This is the upper of two plates that grip the four arms of a small drone; it also carries the electronics. Datum is the craft's centre, y towards the tail.

- Arms: 39.5° either side of the x axis, each with M3 screws from below at 29 and 37.5 mm from the centre. Boards and leads cover the top, so the screws must tighten from below alone.
- Board stack: M3 screws at (±15.25, ±15.25).
- Posts to the roof: M3 at (±14.2, ±29.5).
- Locating pins: 3 mm, at (0, ±8.5).
- A 10 mm capacitor lies along y above the plate at x = 4.2. A 2.5 mm cable tie at y = 31.3 must hold it down.
- The speed controller above needs air through the centre, where the parts below have an 8 mm hole.

At full thrust, 14 N at 120 mm, an arm pushes up with about 47 N some 42 mm from the centre. We build 500 a year.

Everything here is a hole in a flat sheet, so the plate is routed from 2 mm phenolic laminate, about 69 mm each way. Four ears reach 42 mm out over the arms, because the farther out the arm bears, the smaller its force on the plate.

The arm screws' holes are 4.2 mm, for M3 nuts pressed in from above; no spanner is then needed under the boards. At the outer nut the ear is about 11.9 mm wide, 7.7 mm without the hole. The 47 N acts 4.5 mm farther out: 212 N mm over 5.1 mm³ gives 42 MPa, against about 100 MPa.

Stack and post holes are 3.2 mm. The pin holes are 3.05 mm, so the plate drops over the pins yet stays located. Two 2.8 mm holes, 10.9 mm apart, pass the tie on either side of the capacitor. The centre has an 8 mm vent.

The model, in FreeCAD:

```python
"""Clamp plate."""

import math
import FreeCAD as App
import Part
from FreeCAD import Vector

ARM_ANGLE = 39.5  # from the cross axis: a squashed X
PLATE_T = 2
MID_POST = (14.2, 29.5)
ROOT_SCREWS = (29, 37.5)  # along the arm
M3_HOLE = 3.2
PRESS_NUT_HOLE = 4.2
DOWEL_D = 3
DOWEL_Y = 8.5
DOWEL_PLAY = 0.05
VENT_D = 8  # cooling air for the speed controller
EAR_END, EAR_W = 42, 10  # the plates' ears over the arm roots
WAIST = 15.5  # corner of the curve between two ears
CLAMP_END = [(18.5, 34.3, 3.5)]
ROTORS = {"rear left": (ARM_ANGLE, 1, 42), "rear right": (180 - ARM_ANGLE, -1, 19),
          "front right": (180 + ARM_ANGLE, 1, 119), "front left": (-ARM_ANGLE, -1, 67)}
STACK = 30.5
CAP_X = 4.2
CAP_D = 10
CAP_TIE_Y = 31.3
CAP_TIE_HOLE = 2.8
TIE_T = 0.9


def outline(corners):
    """A closed face through corners (u, v, radius)."""
    points = [Vector(u, v, 0) for u, v, _ in corners]
    arcs = []
    for i, (_, _, radius) in enumerate(corners):
        corner = points[i]
        back = (points[i - 1] - corner).normalize()
        ahead = (points[(i + 1) % len(points)] - corner).normalize()
        half_angle = back.getAngle(ahead) / 2
        setback = radius / math.tan(half_angle)
        middle = (back + ahead).normalize() * (radius / math.sin(half_angle) - radius)
        arcs.append((corner + back * setback, corner + middle, corner + ahead * setback))
    edges = []
    for i, (start, middle, end) in enumerate(arcs):
        edges.append(Part.Arc(start, middle, end).toShape())
        edges.append(Part.makeLine(end, arcs[(i + 1) % len(arcs)][0]))
    return Part.Face(Part.Wire(edges))


def flip_x(corners):
    return [(-u, v, r) for u, v, r in reversed(corners)]


def flip_y(corners):
    return [(u, -v, r) for u, v, r in reversed(corners)]


def both_sides(half):
    return half + [c for c in flip_x(half) if c[0]]


def turned(u, v, degrees):
    c, s = math.cos(math.radians(degrees)), math.sin(math.radians(degrees))
    return u * c - v * s, u * s + v * c


def pair(x, y):
    return [(x, y), (-x, y)]


def four(x, y):
    return [(x, y), (-x, y), (-x, -y), (x, -y)]


def drills(diameter, places):
    return [Part.makeCylinder(diameter / 2, PLATE_T + 2, Vector(x, y, -1)) for x, y in places]


MID_POSTS = four(*MID_POST)
STACK_HOLES = four(STACK / 2, STACK / 2)
ROOT_HOLES = [turned(r, 0, arm) for arm, _, _ in ROTORS.values() for r in ROOT_SCREWS]
EAR = [(*turned(EAR_END, -EAR_W / 2, ARM_ANGLE), 4), (*turned(EAR_END, EAR_W / 2, ARM_ANGLE), 4)]
FLANK = flip_y(EAR) + [(WAIST, 0, 14)] + EAR  # one side of both centre plates, front ear to rear ear
ARMPIT = turned(30, 8, ARM_ANGLE)
DOWELS = [(0, DOWEL_Y), (0, -DOWEL_Y)]


def centre_holes(root_hole):
    """What both centre plates have: the vent, and holes for the dowels and the arm screws."""
    return (drills(VENT_D, [(0, 0)])
            + drills(DOWEL_D + DOWEL_PLAY, DOWELS)
            + drills(root_hole, ROOT_HOLES))


end = [(*ARMPIT, 2.5)] + CLAMP_END
plate = outline(both_sides(flip_y(end) + FLANK + end)).extrude(Vector(0, 0, PLATE_T))
holes = centre_holes(PRESS_NUT_HOLE)
holes += drills(M3_HOLE, STACK_HOLES + MID_POSTS)
holes += drills(CAP_TIE_HOLE, [(CAP_X + x, y) for x, y in pair((CAP_D + TIE_T) / 2, CAP_TIE_Y)])

result = plate.cut(holes)
Part.show(result)
```
